Drain hoses on a cleaning robot are parked upright against the tanks. A cleaner pulls one out by hand, drains the tank and pushes it back, every day. Design the clip that holds it.

Datum: the M6 thread in the tank's wall, whose face is the base plane. The hose is rubber, 28 mm outside. Its axis runs 32 mm to one side of the thread and 37 mm above the face. A wall stands 20 mm from the thread on the side away from the hose, and another 59 mm away on the hose's side. The clip carries the hose's weight, under 0.4 kg, and the daily pull. The screw shouldn't show. Water and detergent splash it. Quantity: 800 a year.

At 800 a year a small injection mould pays, and ABS has enough spring for a snap fit on soft rubber.

The seat is a 27 mm round hole on the hose's axis. The block's top lies 8 mm above that axis, so it cuts the circle open and leaves a mouth of 2 × √(13.5² − 8²) = 22 mm. The hose squeezes through and then can't fall out of the mouth. Lengthways the seat holds it by squeezing it by up to 1 mm: in a seat as wide as the hose, nothing would grip the rubber against the hose's weight of 4 N. At a friction of about 0.3 on wet rubber, that weight takes 4 / 0.3 = 13 N of pressure in all. The mould's taper widens the seat to 27.3 mm at both ends, so the squeeze is 0.86 mm on average. The hose's 3 mm wall, of soft rubber with a modulus of about 4 N/mm², is shortened by 0.86/28 and pushes back along its round with 4 × 3 × 26 × 0.86 / 28 = 9.6 N. Over the seat's 4.4 radians that presses with 9.6 × 4.4 = 42 N. Even with two thirds of it lost where the hose bulges into the mouth, 14 N are left.

The block is 60 mm long, 45 mm high and 26 mm wide, and fits between the two walls. Solid, it would sink and cool slowly, so two pockets along the hose's direction leave walls of about 3 mm. A 0.6° taper frees it from the mould, which opens along the hose. The two screw holes lie across that direction, so a side core has to form them.

The M6 screw sits on the base wall, in a 6.6 mm hole. A 12 mm hole in the top wall lets its 10.5 mm head and the driver through, and a snap-in plug closes it. The plug alone would hide the screw only from the front: its pocket is open at both ends of the clip, and the head would show from above. So a sleeve stands round the head, 16 mm outside and 30 mm high from the base wall. It stops 9 mm short of the top wall, where the plug needs room to snap in. Through that gap one looks down by 9 mm in 5 at the steepest, which is 24 mm over the 13 mm from the sleeve's rim to the head's far edge. The head lies 27 mm below the rim, so it stays hidden.

The same side core forms the sleeve's bore, which narrows from 12 mm to 11.4 mm at the head so that the core comes out. The two halves of the mould form its outside. A free sleeve would just touch the clip's end wall and leave a knife edge in the mould, so the two are joined. The plastic is over 5 mm thick there and may sink a little, on the side that faces the nearer wall.

The part in build123d (millimetres):

```python
"""Hose clip."""

import math
from build123d import *

RECESS_Y = 205


def outline(points, radii=0):
    """A polygon with rounded corners, as a face for a sketch."""
    points = [Vector(*p) for p in points]
    radii = radii if isinstance(radii, list) else [radii] * len(points)
    stops, edges = [], []
    for a, b, c, r in zip([points[-1], *points], points, [*points[1:], points[0]], radii):
        u, v = (a - b).normalized(), (c - b).normalized()
        half = math.radians(u.get_angle(v)) / 2
        stops.append((b + u * (r / math.tan(half)), b + (u + v).normalized() * (r / math.sin(half) - r), b + v * (r / math.tan(half))))
    for here, there, r in zip(stops, [*stops[1:], stops[0]], radii):
        edges += [Edge.make_three_point_arc(*here)] if r else []
        edges.append(Edge.make_line(here[2], there[0]))
    face = Face(Wire(edges))
    return face if face.normal_at().Z > 0 else -face


def bore(seats, d, depth, above=1):
    """Holes into the part under construction, one at each seat."""
    add([Solid.make_cylinder(d / 2, depth + above, Plane(s).offset(-depth)) for s in seats], mode=Mode.SUBTRACT, clean=False)


HOSE_BORE = 28
DRAIN_Y = 242
CLIP_REACH = 32


def holes(points, d):
    """Round holes in the sketch under construction."""
    with Locations(*points):
        Circle(d / 2, mode=Mode.SUBTRACT)


CLIP_WALL, CLIP_WIDTH, CLIP_TOP, CLIP_WAY = 3, 26, DRAIN_Y - RECESS_Y + 8, 12
CLIP_SEAT = HOSE_BORE - 1  # it squeezes the hose, which would slide through a seat of its own width
SLEEVE_D, SLEEVE_H, SLEEVE_FOOT = 16, 30, 11.4  # outside, height, and the bore at the screw's head


def clip_moulding():
    reach, t, top = DRAIN_Y - RECESS_Y, CLIP_WALL, CLIP_TOP
    left, rib = -CLIP_REACH - HOSE_BORE / 2 - t, HOSE_BORE / 2 - CLIP_REACH
    with BuildPart() as clip:
        with BuildSketch(Plane.XZ):
            add(outline([(left, 0), (11, 0), (11, top), (left, top)], [1, 1, 4, 1]))
            holes([(-CLIP_REACH, reach)], CLIP_SEAT)
            add(outline([(rib + t, t), (11 - t, t), (11 - t, top - t), (rib + t, top - t)], 1.5), mode=Mode.SUBTRACT)
            add(outline([(left + t, t), (rib, t), (rib, reach - 9), (rib - 8, reach - 17), (left + t + 8, reach - 17), (left + t, reach - 9)], [1.5, 1.5, 1, 8, 8, 1]), mode=Mode.SUBTRACT)
        extrude(amount=CLIP_WIDTH / 2, both=True, taper=0.6)
    return clip.part


def clip_sleeve():
    """It hides the screw's head from both ends, and runs into the end wall so that the mould has no knife edge between them."""
    with BuildPart() as sleeve:
        with BuildSketch(Plane.XZ):
            with Locations((0, CLIP_WALL - 1)):
                Rectangle(30, SLEEVE_H + 1, align=(Align.CENTER, Align.MIN))
        extrude(amount=CLIP_WIDTH / 2, both=True, taper=0.6)
        with BuildSketch():
            Circle(SLEEVE_D / 2)
            Rectangle(11 - CLIP_WALL / 2, CLIP_WAY, align=(Align.MIN, Align.CENTER))
        extrude(amount=CLIP_TOP, mode=Mode.INTERSECT)
    return sleeve.part


with BuildPart() as clip:
    add(clip_moulding())
    add(clip_sleeve())
    add(Solid.make_cone(SLEEVE_FOOT / 2, CLIP_WAY / 2, SLEEVE_H + 1, Plane((0, 0, CLIP_WALL))), mode=Mode.SUBTRACT)  # tapered for the side core
    bore([Pos(0, 0, CLIP_WALL)], 6.6, CLIP_WALL + 1)
    bore([Pos(0, 0, CLIP_TOP)], CLIP_WAY, CLIP_WALL + 1)

result = clip.part
```
